We need the main housing of an air gripper, 1,000 a year. Depths run from its front face, radii from its axis.

- Three steel jaws, 120° apart: stem 9.7 wide, down to 17; wings 17.97 wide, 4.5 to 10.5 deep; open, they end at radius 37.5. For timing, the fitter sets their inner ends at radius 19.7.
- Under each, a pinion, 19 over the tips, 8.8 wide; axis at radius 18.5, depth 24.5; on a removable 6 m6 × 24 pin.
- Round steel rack, 21.97, sliding between depths 13.3 and 35.1.
- Its 11.97 rod, with a 12 × 16 × 2.4 packing; the rod's collar stops at 48.
- Spring, 22.7 at its widest, also bearing at 48.
- Cylinder, 47 outside, 25 bore, butting at 52; three M4 on a 36 circle. A recess in its mouth, 29 across and 1.15 deep, holds a 26 × 1.5 O-ring that seals against the housing.
- Bracket: 67 H7 recess, 5.2 deep, seating at 37; three M5 on a 57 circle.

Air reaches 7 bar. Stray chips fall in.

Everything here hangs on one axis, so the body is turned from 6061-T6 in two chuckings, then milled from the face. Hard anodising gives the steel slides a wearing surface; the pin seats stay bare.

The head is 75 mm, so the open jaws end at its rim. Each slot is 10 mm wide and 17.5 deep, and an 18 × 6 mm groove guides the wings. The stem keeps clear.

The pinion pockets are 9 mm wide and 36 deep, which leaves 2 mm for chips under the teeth. Each pin enters from the rim, slides through 6.02 mm in the near wall and grips in 5.98 mm in the far one. Pressing it in therefore doesn't pull the pocket's walls together.

The rack bore is 22 mm and ends at 38, nearly 3 mm behind the rack. A 23 mm seat clears the spring and leaves a 1 mm wall in the spigot that centres the cylinder. A line engraved across each slot at radius 19.7 sets the jaws.

CAD program (FreeCAD, mm):

```python
"""Body."""

import math

import FreeCAD as App
import Part
from FreeCAD import Vector

JAW_ANGLES = (0, 120, 240)
BETWEEN_JAWS = 60
BORE = 25
ROD_BORE = 12
EDGE = 0.5  # chamfer on turned edges
SMALL_EDGE = 0.3
ROOT = 0.4  # radius at turned shoulders
DRILL_POINT = 140
TAP_DRILL = {4: 3.3, 5: 4.2}
SCREW_M = 4
SCREW_THREAD, SCREW_DRILL = 9, 11.5
MODULE = 1
TEETH = 17
ADDENDUM = MODULE
TOOTH_PITCH = math.pi * MODULE
PITCH_R = MODULE * TEETH / 2
END_TOOTH = 1.2  # from the end of a rack to the middle of its first tooth
HEAD_D = 75
HEAD_L = 37
HEAD_EDGE = 1
STEP_D = 67  # h7 register for the machine's bracket
STEP_L = 5
NECK_D = 47
NECK_L = 10
STEP_Z = -HEAD_L - STEP_L
NECK_Z = STEP_Z - NECK_L
SLOT_W = 10
SLOT_DEPTH = 17.5
GUIDE_W = 18
GUIDE_H = 6
LIP = 4.5
SHAFT_R = 18.5  # from the centre line to each pinion shaft
SHAFT_Z = -24.5
SHAFT_ENTRY_D = 8
SHAFT_L = 24
SHAFT_SLIP_D, SHAFT_PRESS_D = 6.02, 5.98
SHAFT_TOP = 10  # from the middle of the slot to the entry's floor, on which the punch stops
SHAFT_TIP = SHAFT_TOP - SHAFT_L
SHAFT_REAM_END = SHAFT_TIP - 1
SHAFT_PILOT_D, SHAFT_PILOT_END = 5.8, SHAFT_REAM_END - 0.5  # left unreamed at the floor
POCKET_W = 9
POCKET_R = SHAFT_R + PITCH_R + ADDENDUM  # to the middle of its round end
POCKET_DEPTH = 36  # leaves 2 mm of chip room under the pinion
RACK_BORE = 22  # guides the rack right at its meshes
RACK_BORE_DEPTH = 38  # leaves nearly 3 mm of chip room behind the rack
SPIGOT_D = BORE - 0.03
SPIGOT_L = 5.5
SPIGOT_Z = NECK_Z - SPIGOT_L
SPRING_SEAT_D = 23  # clears the largest spring of EN 15800 grade 2, swollen as it is with the jaws open
SPRING_SEAT_DEPTH = 9.5
SPRING_SEAT_Z = SPIGOT_Z + SPRING_SEAT_DEPTH
MOUNT_M, MOUNT_CIRCLE = 5, 57  # three M5 holes in the step, for the machine's bracket
MOUNT_THREAD, MOUNT_DRILL = 10, 12.5
PACKING_GROOVE_W = 2.65
ROD_GROOVE_D = 16
ROD_GROOVE_Z = -40.8  # at the front of the guide, where the outer lip wipes the rod
JAW_R = SHAFT_R - TEETH / 4 * TOOTH_PITCH - END_TOOTH  # inner end, closed
TIMING_R = JAW_R + 5 * TOOTH_PITCH
TIMING_L, TIMING_DEPTH = 16, 0.3
SCREW_CIRCLE = 36
ORIGIN = Vector(0, 0, 0)
X_AXIS = Vector(1, 0, 0)
Z_AXIS = Vector(0, 0, 1)


def rim(part, d, z):
    """The circular edge of diameter d at height z."""
    return [e for e in part.Edges if isinstance(e.Curve, Part.Circle) and abs(2 * e.Curve.Radius - d) < 1e-4 and abs(e.Curve.Center.z - z) < 1e-4]


def point_length(d):
    """Length of a drill's point."""
    return d / 2 / math.tan(math.radians(DRILL_POINT / 2))


def drilled(*steps, flat=False):
    """A blind hole down from z = 0: (diameter, depth) for each step; steps and floor slope as a drill's point, unless they are flat."""
    outline = [(0, 0), (steps[0][0] / 2, 0)]
    for (d, depth), (below, _) in zip(steps, [*steps[1:], (0, 0)]):
        outline += [(d / 2, -depth), (below / 2, -depth - (0 if flat else point_length(d - below)))]
    points = [Vector(x, 0, z) for x, z in outline]
    profile = Part.Face(Part.makePolygon(points + points[:1]))
    return profile.revolve(ORIGIN, Z_AXIS, 360)


def tapped(m, thread, drill):
    """A blind tapped hole down from z = 0."""
    return drilled((m, thread), (TAP_DRILL[m], drill))


# head, register step, neck and the spigot for the cylinder
head, step, neck, spigot = [
    Part.makeCylinder(d / 2, length, Vector(0, 0, top - length))
    for d, top, length in ((HEAD_D, 0, HEAD_L), (STEP_D, -HEAD_L, STEP_L), (NECK_D, STEP_Z, NECK_L), (SPIGOT_D, NECK_Z, SPIGOT_L))
]
body = head.fuse(step).fuse(neck).fuse(spigot).removeSplitter()
# rack bore, rod guide with its packing groove, spring seat
body = body.cut(Part.makeCylinder(RACK_BORE / 2, RACK_BORE_DEPTH, Vector(0, 0, -RACK_BORE_DEPTH)))
body = body.cut(Part.makeCylinder(ROD_BORE / 2, -SPIGOT_Z, Vector(0, 0, SPIGOT_Z)))
body = body.cut(Part.makeCylinder(ROD_GROOVE_D / 2, PACKING_GROOVE_W, Vector(0, 0, ROD_GROOVE_Z - PACKING_GROOVE_W / 2)))
body = body.cut(Part.makeCylinder(SPRING_SEAT_D / 2, SPRING_SEAT_DEPTH, Vector(0, 0, SPIGOT_Z)))
body = body.removeSplitter()
body = body.makeChamfer(HEAD_EDGE, rim(body, HEAD_D, -HEAD_L))
body = body.makeChamfer(EDGE, rim(body, STEP_D, STEP_Z) + rim(body, NECK_D, NECK_Z) + rim(body, RACK_BORE, 0) + rim(body, ROD_BORE, SPRING_SEAT_Z))
body = body.makeChamfer(SMALL_EDGE, rim(body, HEAD_D, 0) + rim(body, SPIGOT_D, SPIGOT_Z) + rim(body, SPRING_SEAT_D, SPIGOT_Z))
body = body.makeFillet(ROOT, rim(body, STEP_D, -HEAD_L) + rim(body, NECK_D, STEP_Z) + rim(body, SPIGOT_D, NECK_Z) + rim(body, RACK_BORE, -RACK_BORE_DEPTH))

# jaw slot, crossed by its guide groove
slot = Part.makeBox(HEAD_D, SLOT_W, SLOT_DEPTH, Vector(0, -SLOT_W / 2, -SLOT_DEPTH))
guide = Part.makeBox(HEAD_D, GUIDE_W, GUIDE_H, Vector(0, -GUIDE_W / 2, -LIP - GUIDE_H))
# pinion pocket in the slot's floor
side = POCKET_W / 2
pocket_sides = Part.makePolygon([Vector(POCKET_R, -side, 0), Vector(0, -side, 0), Vector(0, side, 0), Vector(POCKET_R, side, 0)])
pocket_end = Part.Arc(Vector(POCKET_R, side, 0), Vector(POCKET_R + side, 0, 0), Vector(POCKET_R, -side, 0)).toShape()
pocket = Part.Face(Part.Wire(pocket_sides.Edges + [pocket_end])).extrude(Vector(0, 0, -POCKET_DEPTH))
# timing line across the slot
corners = [(TIMING_DEPTH, 0), (0, TIMING_DEPTH), (-TIMING_DEPTH, 0), (0, -TIMING_DEPTH), (TIMING_DEPTH, 0)]
timing_profile = Part.makePolygon([Vector(TIMING_R + x, -TIMING_L / 2, z) for x, z in corners])
timing_line = Part.Face(timing_profile).extrude(Vector(0, TIMING_L, 0))
# blind bore for the pinion shaft, square to the slot
steps = ((SHAFT_ENTRY_D, SHAFT_TOP), (SHAFT_SLIP_D, 0), (SHAFT_PRESS_D, SHAFT_REAM_END), (SHAFT_PILOT_D, SHAFT_PILOT_END))
shaft_bore = drilled(*[(d, HEAD_D / 2 - end) for d, end in steps], flat=True)
shaft_bore.Placement = App.Placement(Vector(SHAFT_R, HEAD_D / 2, SHAFT_Z), App.Rotation(X_AXIS, -90))
# mounting hole in the step, and the cylinder screw's hole in the neck
mount_hole = tapped(MOUNT_M, MOUNT_THREAD, MOUNT_DRILL)
mount_hole.Placement = App.Placement(Vector(MOUNT_CIRCLE / 2, 0, STEP_Z), App.Rotation(X_AXIS, 180))
screw_hole = tapped(SCREW_M, SCREW_THREAD, SCREW_DRILL)
screw_hole.Placement = App.Placement(Vector(SCREW_CIRCLE / 2, 0, NECK_Z), App.Rotation(X_AXIS, 180))

for angle in JAW_ANGLES:
    for tool in (slot, guide, pocket, timing_line, shaft_bore):
        body = body.cut(tool.rotated(ORIGIN, Z_AXIS, angle))
    for tool in (mount_hole, screw_hole):
        body = body.cut(tool.rotated(ORIGIN, Z_AXIS, angle + BETWEEN_JAWS))

result = body.removeSplitter()
Part.show(result)
```
